This housing joins the robot's wrist-bend drive to its tool-roll drive. The origin is where their axes cross; z runs along the bend axis toward the supporting cheek, x toward the tool.

- Bend reducer: 80 mm flange seated at z = 20, eight M3 on 74 mm. Seal, 82 mm outside: z 31 to 36. Bearings: 32 mm outside, z 16 to 20; 16 mm outside, z −26 to −21, backed by a tool from the far side during fitting.
- Roll reducer: 54 mm spigot and 73 mm flange at x = 72, eight M3 on 64 mm. It needs grease access, and a key must reach its input's set screw at x = 51.
- Shaft cartridge: 30 mm, seated at x = 41, M3 at y = ±19.5.
- Mitre gears at the origin need a 29 mm bore and grease access.
- Zero gauges, each with one 4 mm pin in this housing: the other pin sits in the cheek's rim, 80° from x toward y, or in the tool flange's rim, midway between −y and −z.

The cheek's face is at z = 37. At ±125° of swing, fixed flats lie 36 mm from the x axis, and start 48 mm out from the z axis. Behind, stay within 47 mm of the z axis. Peak torque is 37 Nm; 300 a year.

Two bores crossing at right angles, with seats on three sides, make this a block with rooms in it. I cast it in A356 to keep the wrist light, and machine every seat from the solid faces.

The main body is 68 mm square, so its flanks pass the fixed flats with 2 mm to spare. The 82 mm seal doesn't fit in that width. From z = 9 upward the body therefore grows into a round boss of 44 mm radius, which leaves 3 mm of wall round the seal. It ends at z = 36, 1 mm short of the cheek. The rear corners are rounded to stay inside the swing.

At the front, the square's corners are cut back to 73 mm over the last 5 mm to meet the reducer's flange.

A 13 mm bore through the far wall lets an anvil back the small bearing while its shaft is pressed in. Two M10 ports serve the gear room and two M6 ports the roll reducer. Two reamed 4 mm holes take the gauge that sets zero.

The part in build123d (millimetres):

```python
"""Wrist body."""

import math
from functools import cache
from types import SimpleNamespace as Sizes
from build123d import *

LEAD = 0.5  # lead-in of seats and spigots, and the break of cut edges that a hand meets
GRIP = 0.01  # a seat is this much under its bearing, N7
ZERO = Sizes(d=4, depth=5)  # a reamed hole each side of J2 to J6: at the axis's zero a gauge with two pins drops in
WRIST_DOWEL = Sizes(d=3, l=10)
WAVE_5 = Sizes(flange=80, thick=6, body=66, front=9, rear=0, out=56, face=17, pcd=74, screws=8, start=22.5, out_pcd=44, out_screws=8, out_screw=3, shaft=17, bores=(30, 23), ratio=80, dowel=WRIST_DOWEL, dowel_r=22)
WAVE_6 = Sizes(flange=73, thick=16, body=54, front=19.5, rear=12, out=30, face=24, pcd=64, screws=8, start=22.5, out_pcd=17, out_screws=6, out_screw=3, shaft=11, bores=(11.4, 11.4), ratio=50, dowel=WRIST_DOWEL, dowel_r=10.5)
PULLEY_W = 8
PLUG_D = 10
CHEEK_R = 44
J5_SEAL = Sizes(d=65, od=82, w=5, x=31)  # it is pressed down on a shoulder of the wrist body
BODY_BEARING = Sizes(d=32, w=4)  # 6705: the reducer's case shuts it in
BODY_PLUG_Z = -2
BODY_PLUG_THREAD = 12
J5_ZERO, J6_ZERO, J6_PLUG = Sizes(angle=80, z=15), Sizes(angle=-45, r=44, x=61), (51, -8)
WRIST_BELT_W = {5: 47, 6: 56}  # inner faces of the pulleys
CARTRIDGE = Sizes(d=30, seat=41, end=44, flange_r=17, ear=19.5, ear_r=4, floor=6, thread=6, bore=12, web=(31, 38))  # its seal lies against the web
GEAR_ROOM = 29
BODY, BODY_REAR, BODY_FRONT, BODY_EDGE = 68, -33, 72, 10
BODY_BOSS, BODY_NECK = (9, 36), 5  # the neck is as wide as the J6 reducer's flange
J5_SEAT, J6_ROOM, AXLE_END = 20, 26, -26
AXLE_CAP = Sizes(d=13, free=13.5, w=4.5, wall=1.1)  # it closes the bore in the far wall through which an anvil backs the 688's inner ring, and then the axle
J5_THREAD, J6_THREAD = 7, 10
TOP = (Align.CENTER, Align.CENTER, Align.MAX)
FLIP = Rot(180, 0, 0)
ALONG = Rot(0, 90, 0)  # z along a link


def polar(r, angle):
    return r * math.cos(math.radians(angle)), r * math.sin(math.radians(angle))


def radial(r, angle, z):
    """A place on a drum, with its z pointing outward."""
    return Rot(0, 0, angle) * Pos(r, 0, z) * ALONG


def outline(*corners):
    """A face through corners (x, y); a third number rounds that corner."""
    points = [c[:2] for c in corners]
    if sum(a[0] * b[1] - a[1] * b[0] for a, b in zip(points, points[1:] + points[:1])) < 0:
        points.reverse()
    with BuildSketch() as face:
        Polygon(*points, align=None)
        for x, y, radius in (c for c in corners if len(c) > 2):
            fillet(face.vertices().sort_by_distance((x, y, 0))[0], radius)
    return face.sketch


def drop(a, ra, b, rb):
    """Two circles and the tangents between them."""
    way = math.degrees(math.atan2(b[1] - a[1], b[0] - a[0]))
    side = math.degrees(math.acos((ra - rb) / math.dist(a, b)))
    on_a = [Vector(a) + polar(ra, way + t) for t in (side, 180, -side)]
    on_b = [Vector(b) + polar(rb, way + t) for t in (-side, 0, side)]
    with BuildSketch() as face:
        with BuildLine():
            ThreePointArc(*on_a)
            Line(on_a[2], on_b[0])
            ThreePointArc(*on_b)
            Line(on_b[2], on_a[0])
        make_face()
    return face.sketch


def spun(*corners, arc=360):
    """The outline (radius, z) revolved about z."""
    with BuildPart() as solid:
        revolve(Plane.XZ * outline(*corners), Axis.Z, arc)
    return solid.part


def sleeve(bore, d, low, high, arc=360):
    return spun((bore / 2, low), (d / 2, low), (d / 2, high), (bore / 2, high), arc=arc)


def seat(d, depth, lead=LEAD):
    """The room of a bore with its lead-in, from z = 0 down."""
    return spun((0, 0), (d / 2 + lead, 0), (d / 2, -lead), (d / 2, -depth), (0, -depth))


def reamed(d, depth):
    """The room of a blind reamed hole, from z = 0 down; the drill goes a little further."""
    return spun((0, 1), (d / 2, 1), (d / 2, -depth), (d / 2 - 0.05, -depth), (d / 2 - 0.05, -depth - 0.6), (0, -depth - 0.6))


def zero_hole():
    return reamed(ZERO.d, ZERO.depth)


CARTRIDGE_EARS = [(0, -CARTRIDGE.ear), (0, CARTRIDGE.ear)]
BODY_ZEROS = [radial(CHEEK_R + 0.5, J5_ZERO.angle, J5_ZERO.z), ALONG * radial(J6_ZERO.r, J6_ZERO.angle, J6_ZERO.x)]
BODY_PORTS = [radial(BODY / 2, -90, BODY_PLUG_Z), radial(-BODY_REAR, 180, BODY_PLUG_Z)]
AXLE_PORT = Pos(0, 0, -BODY / 2) * FLIP
J6_SCREW_X = WRIST_BELT_W[5] + PULLEY_W / 2
J6_PORTS = [Pos(*J6_PLUG, BODY / 2), Pos(J6_SCREW_X, 0, -BODY / 2) * FLIP]  # grease goes in by one and out by the other, through which a key reaches the wave generator's set screw


def cartridge_flange(grow=0):
    with BuildSketch() as face:
        for ear in CARTRIDGE_EARS:
            add(drop((0, 0), CARTRIDGE.flange_r + grow, ear, CARTRIDGE.ear_r + grow))
    return face.sketch


def cartridge_room(depth):
    """Pocket, seat and screw holes of a cartridge, whose gear's apex is the origin."""
    with BuildPart() as room:
        extrude(Pos(0, 0, CARTRIDGE.seat) * cartridge_flange(0.5), depth, dir=(0, 0, 1))
        with Locations((0, 0, CARTRIDGE.seat)):
            add(seat(CARTRIDGE.d, CARTRIDGE.seat - CARTRIDGE.floor))
            with Locations(*CARTRIDGE_EARS):
                Cylinder(3 / 2, CARTRIDGE.thread, align=TOP)
    return room.part


@cache
def wrist_casting(stock=0):
    parting, top = BODY_BOSS
    with BuildPart() as body:
        with BuildSketch(Plane.XY.offset(parting)) as plan:
            add(outline((BODY_REAR, -BODY / 2, BODY_EDGE + 4), (BODY_FRONT + 5, -BODY / 2), (BODY_FRONT + 5, BODY / 2), (BODY_REAR, BODY / 2, BODY_EDGE + 4)))
        extrude(amount=BODY / 2 - parting, taper=1)
        extrude(plan.sketch, -BODY / 2 - parting, taper=1)
        fillet([e for e in body.edges().group_by(Axis.Z)[0] + body.edges().group_by(Axis.Z)[-1] if e.center().X < BODY_FRONT], BODY_EDGE)
        split(bisect_by=Plane.YZ.offset(BODY_FRONT + stock), keep=Keep.BOTTOM)
        add(spun((0, parting), (CHEEK_R + 0.6, parting), (CHEEK_R, top + stock), (0, top + stock)))
    return body.part


with BuildPart() as body:
    add(wrist_casting())
    with Locations((0, 0, BODY_BOSS[1])):
        add(seat(J5_SEAL.od, BODY_BOSS[1] - J5_SEAL.x), mode=Mode.SUBTRACT)
        Hole(WAVE_5.flange / 2, BODY_BOSS[1] - J5_SEAT)
    with Locations((0, 0, J5_SEAT)):
        add(seat(BODY_BEARING.d - GRIP, BODY_BEARING.w), mode=Mode.SUBTRACT)
        Hole(GEAR_ROOM / 2, J5_SEAT - AXLE_END - 5)
        with PolarLocations(WAVE_5.pcd / 2, WAVE_5.screws, WAVE_5.start):
            Hole(3 / 2, J5_THREAD)
    with Locations((0, 0, AXLE_END + 5)):
        add(seat(16 - GRIP, 5), mode=Mode.SUBTRACT)  # bearing 688
    with Locations(AXLE_PORT):
        add(seat(AXLE_CAP.d, BODY / 2 + AXLE_END), mode=Mode.SUBTRACT)
    with Locations(ALONG):
        add(cartridge_room(6), mode=Mode.SUBTRACT)
        add(sleeve(WAVE_6.flange, 2 * BODY, BODY_FRONT - BODY_NECK, BODY_FRONT), mode=Mode.SUBTRACT)
        with Locations((0, 0, BODY_FRONT)):
            add(seat(WAVE_6.body, J6_ROOM), mode=Mode.SUBTRACT)
            with PolarLocations(WAVE_6.pcd / 2, WAVE_6.screws, WAVE_6.start):
                Hole(3 / 2, J6_THREAD)
    with Locations(*BODY_PORTS):  # grease ways
        Hole(PLUG_D / 2, BODY_PLUG_THREAD)
        Hole(9 / 2, BODY / 2 - GEAR_ROOM / 2 + 2)
    with Locations(*J6_PORTS):
        Hole(6 / 2, 12)
    with Locations(*BODY_ZEROS):
        add(zero_hole(), mode=Mode.SUBTRACT)

result = body.part
```
